Power knob on the back of a small robot that is thrown and driven over rubble; a gloved hand turns it by 60 degrees. Datum: the panel's face on the switch's axis, in mm.

- Spindle: 3 across, reaching 6.3 out of the panel. It has a flat 1 from its centre, from 2.8 to the tip, facing down when off.
- Switch bush and nut: stand out 1.9; the nut is 8 across flats.
- Panel boss: 16 across.
- The robot's axle lies 23.5 in front of the panel and 4 below the knob's axis. In a hard landing the floor comes within 35 of that axle, and must not touch the knob.
- The tail's mount begins 11.7 to one side.
- Rain, mud, immersion to 1 m; the switch seals itself.
- 300 a year.

The floor sets the height. At 7 mm tall, with 0.3 mm of gap to the panel, the knob ends 30.8 mm behind the axle. Its grip bar rises to 13.3 mm above it, so the furthest corner is at 33.5 mm, inside the 35 allowed.

A glove needs something to push on. The bar is 3 mm wide and reaches 9.3 mm from the axis, beyond the 13.6 mm head, and it also shows the position. Six shallow flutes help the fingers.

Underneath, a recess 10 mm across and 1.9 deep swallows the nut and bush. A 16 mm skirt covers them and matches the boss. The 3.1 mm bore is 6.2 deep, and an M2 set screw 5 mm up bears on the spindle's flat.

It is 6061-T6, turned from the skirt's side, with head and bar milled afterwards, then hard anodised against wear and mud. A milling cutter can't leave a sharp inside corner, so the two between bar and head have a radius of 1, for a 2 mm cutter. That keeps 1.8 mm of each of the bar's flanks straight for the glove.

The model, in build123d:

```python
"""Knob. z = 0 is the skirt's underside, 0.3 outside the panel's face; z points away from the panel, and y up when the switch is off."""

import math
from build123d import *

FITTING_R = 8
KNOB_SKIRT = 2.2
KNOB_NECK_R = 5.5
KNOB_NECK = 0.8
KNOB_R = 6.8
KNOB_LONG = 7
KNOB_BLEND = 1  # between bar and head, for a 2 mm cutter
KNOB_TAB, KNOB_TAB_R, KNOB_FLUTES, KNOB_FLUTE_R, KNOB_FLUTE_DEEP = 3, 9.3, (0, 45, 135, 180, 225, 315), 2, 0.6
KNOB_RECESS, KNOB_RECESS_DEEP, KNOB_BORE, KNOB_BORE_DEEP, KNOB_SCREW_Z = 10, 1.9, 3.1, 6.2, 5
BOTTOM = (Align.CENTER, Align.CENTER, Align.MIN)


def polar(radius, angle):
    return radius * math.cos(math.radians(angle)), radius * math.sin(math.radians(angle))


def holes(plane, places, diameter, depth):
    """Cuts plain holes into the part in hand, along the plane's normal."""
    with BuildSketch() as circles:
        with Locations(*places):
            Circle(diameter / 2)
    extrude(plane * circles.sketch, amount=depth, dir=plane.z_dir, mode=Mode.SUBTRACT)


def knob_head():
    with BuildSketch() as head:
        Circle(KNOB_R)
        with Locations((0, KNOB_TAB_R / 2)):
            Rectangle(KNOB_TAB, KNOB_TAB_R)
        Circle(KNOB_TAB_R, mode=Mode.INTERSECT)
        with Locations(*[polar(KNOB_R + KNOB_FLUTE_R - KNOB_FLUTE_DEEP, a) for a in KNOB_FLUTES]):
            Circle(KNOB_FLUTE_R, mode=Mode.SUBTRACT)
        fillet(head.vertices().filter_by(lambda v: abs(v.X) < KNOB_TAB and v.Y < KNOB_R), KNOB_BLEND)
    return head.sketch


head = KNOB_SKIRT + KNOB_NECK
with BuildPart() as knob:
    Cylinder(FITTING_R, KNOB_SKIRT, align=BOTTOM)
    Cylinder(KNOB_NECK_R, head, align=BOTTOM)
    extrude(Pos(0, 0, head) * knob_head(), amount=KNOB_LONG - head, dir=(0, 0, 1))
    holes(Plane.XY, [(0, 0)], KNOB_RECESS, KNOB_RECESS_DEEP)
    holes(Plane.XY, [(0, 0)], KNOB_BORE, KNOB_BORE_DEEP)
    holes(Plane.XZ, [(0, KNOB_SCREW_Z)], 2, KNOB_R)

result = knob.part
```
